- Closes the back of a laser head; carries its connector and a circuit board.
- Datum: outer face, centreline (x) and table height (z), seen from behind.
- Base: end face 5 mm in, 85 mm wide, z 11.4 to 26.4, M3 threads at x ±39, z 20. A foot 25 mm wide passes below z 11.4.
- Covers: 1 mm sheet, outside x ±50.7, z 13.9 to 125.8, starting 4 mm in. M3 nuts at x ±43.5, z 117.5, on tabs 2 mm in. A seam rail 9.5 mm wide, centred on x 0 and starting 2.5 mm in, rises 1.2 mm above them.
- Connector: x 25.4, z 58.2, body 22.2 mm, 24.8 mm across its bayonet pins, put in from inside; flange 2 mm in, M2.5 screws at (13.9, 69.7) and (36.9, 46.7). Plug push 100 N.
- Board: 10 mm in, screws at x ±24, z 34 and 104. Its switches at z 82 need each cover held within 0.2 mm sideways.
- Lamps, 3.2 mm: x -35.7, z 93 to 108.3, pitch 5.1.
- Serial label: 32 x 12.7 mm.
- High voltage inside; 60 °C, and -40 to 75 °C in storage. 2,000 yearly.

High voltage behind the panel calls for a flame-retardant insulator, and the many bosses and ribs favour moulding: PC-ABS V0, with a 2 mm wall and 1° draft, or 0.5° on the 6 mm ribs and the cored holes. The guides outside the covers and the ribs' 3 mm lower ends would drag on the mould with straight sides, so they have 0.5° too; the lower ends thicken from 1.2 mm at the tip to 1.25 mm at the root. The rim is 5 mm deep and laps the covers' ends by 1 mm.

The 100 N plug push sets the ribbing. Upright ribs 1.2 mm thick and 6 mm high run at x ±8 and ±42.5, so one stands on each side of the connector. Their lower ends continue, 3 mm high, and those at x ±8 bear on the base.

Four bosses hold the board 10 mm in and are cored 2.4 mm for tapping screws. At z 82 a short rib inside each cover and a guide outside it leave 1.2 mm for the 1 mm sheet, which holds the switch travel.

Countersunk holes take the base and connector screws. The serial label lies in a 0.5 mm recess, a pocket receives the rail's end, and the lower edge is relieved 0.5 mm over the foot.

The part in build123d (millimetres):

```python
"""Rear panel."""

import math
from build123d import *

CASE_W = 106.4
CASE_LOW = 11.4
CASE_TOP = 128.3
CASE_R = 6.5
CASE_H, CASE_Z = CASE_TOP - CASE_LOW, (CASE_TOP + CASE_LOW) / 2
WALL, PANEL_D, DRAFT = 2, 5, 1
COVER_INSET = 2.5
COVER_T = 1
COVER_X = CASE_W / 2 - COVER_INSET
COVER_TOP = CASE_TOP - COVER_INSET
SCREW_X, SCREW_Z = 43.5, 117.5
LUG_X = 39
LUG_Z = 20
RAIL_W = 9.5
RAIL_LIP = 1.2
RAIL_PLAY = 0.2
LAMP_X = -35.7
LAMP_ZS = [108.3 - 5.1 * i for i in range(4)]
SERIAL_AT = (-15.2, 118.4)
SERIAL_RECESS = (39.5, 15)
RECESS_D = 0.5
PANEL_RIB_XS, PANEL_RIB_ZS, PANEL_RIB_T, PANEL_RIB_H, GUIDE_PLAY = (8, 42.5), (28, 111), 1.2, 6, 0.1
SOCKET_AT, SOCKET_HOLE, SOCKET_SQUARE = (25.4, 58.2), 25, 23  # MIL-DTL-26482 shell 14, insert 14-18 in position X
SOCKET_SCREWS = [(SOCKET_AT[0] + s * SOCKET_SQUARE / 2, SOCKET_AT[1] - s * SOCKET_SQUARE / 2) for s in (-1, 1)]
FOOT_W = 25
FOOT_RELIEF = 0.5
BOARD_Y, BOARD_HOLES = 10, [(x, z) for x in (-24, 24) for z in (34, 104)]
SWITCH_Z = 82
UP = (Align.CENTER, Align.CENTER, Align.MIN)
CUT = Mode.SUBTRACT


def peg(d, root, tip, draft=DRAFT, mode=Mode.ADD):
    """A drafted boss or cored hole, d across at its root."""
    radii = (d / 2, d / 2 - abs(tip - root) * math.tan(math.radians(draft)))
    with Locations((0, 0, min(root, tip))):
        Cone(*(radii if tip > root else radii[::-1]), abs(tip - root), align=UP, mode=mode)


def downward(sketch, depth, draft, mode=CUT):
    """A drafted pocket or rib that narrows downward from its sketch."""
    extrude(-sketch.face(), amount=depth, taper=draft, mode=mode)


def blend(builder, z, r=0.5):
    """Rounds the edges that the last feature left at a height."""
    fillet(builder.edges(Select.LAST).filter_by_position(Axis.Z, z - 0.01, z + 0.01), r)


def span(x0, y0, x1, y1, r=0, mode=Mode.ADD):
    """A rectangle between two corners."""
    with Locations(((x0 + x1) / 2, (y0 + y1) / 2)):
        if r:
            RectangleRounded(abs(x1 - x0), abs(y1 - y0), r, mode=mode)
        else:
            Rectangle(abs(x1 - x0), abs(y1 - y0), mode=mode)


def panel_shell(*rail_zs):
    """The face is z = 0, and y is the height over the mounting plane."""
    with BuildPart() as shell:
        with BuildSketch(Plane.XY.offset(-PANEL_D)), Locations((0, CASE_Z)):
            RectangleRounded(CASE_W, CASE_H, CASE_R)
        extrude(amount=PANEL_D, taper=DRAFT)
        fillet(shell.edges().group_by(Axis.Z)[-1], 1)
        with BuildSketch(Plane.XY.offset(-PANEL_D)), Locations((0, CASE_Z)):
            RectangleRounded(CASE_W - 2 * WALL, CASE_H - 2 * WALL, CASE_R - COVER_INSET)
        extrude(amount=PANEL_D - WALL, taper=DRAFT, mode=CUT)
        fillet(shell.edges(Select.LAST).group_by(Axis.Z)[-1], 0.5)
        with BuildSketch(Plane.XY.offset(-PANEL_D)), Locations(*[(0, z) for z in rail_zs]):
            RectangleRounded(RAIL_W + 2 * RAIL_PLAY, 2 * (RAIL_LIP + RAIL_PLAY), 0.4)
        extrude(amount=PANEL_D - WALL, taper=DRAFT, mode=CUT)
    return shell.part


with BuildSketch() as recess, Locations(SERIAL_AT):
    RectangleRounded(*SERIAL_RECESS, 1.5)
with BuildSketch() as relief, Locations((0, CASE_LOW)):  # over the rear foot
    Rectangle(FOOT_W + 2, 2 * FOOT_RELIEF)
half = PANEL_RIB_T / 2
with BuildSketch(Plane.XY.offset(-WALL)) as ribs:  # they carry the plug, and stop each cover at its switch
    for x in PANEL_RIB_XS:
        span(x - half, PANEL_RIB_ZS[0], x + half, PANEL_RIB_ZS[1])
    span(PANEL_RIB_XS[1], SWITCH_Z - half, COVER_X - COVER_T - GUIDE_PLAY, SWITCH_Z + half)
    mirror(about=Plane.YZ)
with BuildPart() as panel:
    add(panel_shell(COVER_TOP))
    downward(recess.sketch, RECESS_D, 5)
    downward(relief.sketch, PANEL_D, DRAFT)
    for rib in ribs.sketch.faces():
        downward(rib, PANEL_RIB_H, 0.5, Mode.ADD)
        blend(panel, -WALL, 0.4)
    with BuildSketch(Plane.XY.offset(-PANEL_D)), Locations((0, SWITCH_Z)), GridLocations(2 * (COVER_X + GUIDE_PLAY) + PANEL_RIB_T, 0, 2, 1):
        Rectangle(PANEL_RIB_T, 3)  # outer guides, drawn at their tips
    extrude(amount=PANEL_D - WALL, taper=-0.5)
    with Locations(*BOARD_HOLES):
        peg(6, -WALL, -BOARD_Y)
        blend(panel, -WALL)
        peg(2.4, -BOARD_Y, -1.4, 0.5, CUT)
    with Locations((-LUG_X, LUG_Z), (LUG_X, LUG_Z)):
        peg(8, -WALL, -PANEL_D)
        blend(panel, -WALL)
        CounterSinkHole(1.7, 3.4, counter_sink_angle=90)
    with BuildSketch(Plane.XY.offset(-PANEL_D)):  # the ribs run on past the screws, and those at x ±8 bear on the base
        for x in PANEL_RIB_XS:
            for side in (-1, 1):
                span(side * x - half, LUG_Z - 4, side * x + half, PANEL_RIB_ZS[0] + 1)
    extrude(amount=PANEL_D - WALL, taper=-0.5)
    with Locations((-SCREW_X, SCREW_Z), (SCREW_X, SCREW_Z)):
        Hole(2)
    with Locations(*[(LAMP_X, z) for z in LAMP_ZS]):
        Hole(1.75)
    with Locations(SOCKET_AT):
        Hole(SOCKET_HOLE / 2)
    with Locations(*SOCKET_SCREWS):
        CounterSinkHole(1.45, 2.5, counter_sink_angle=90)

result = panel.part
```
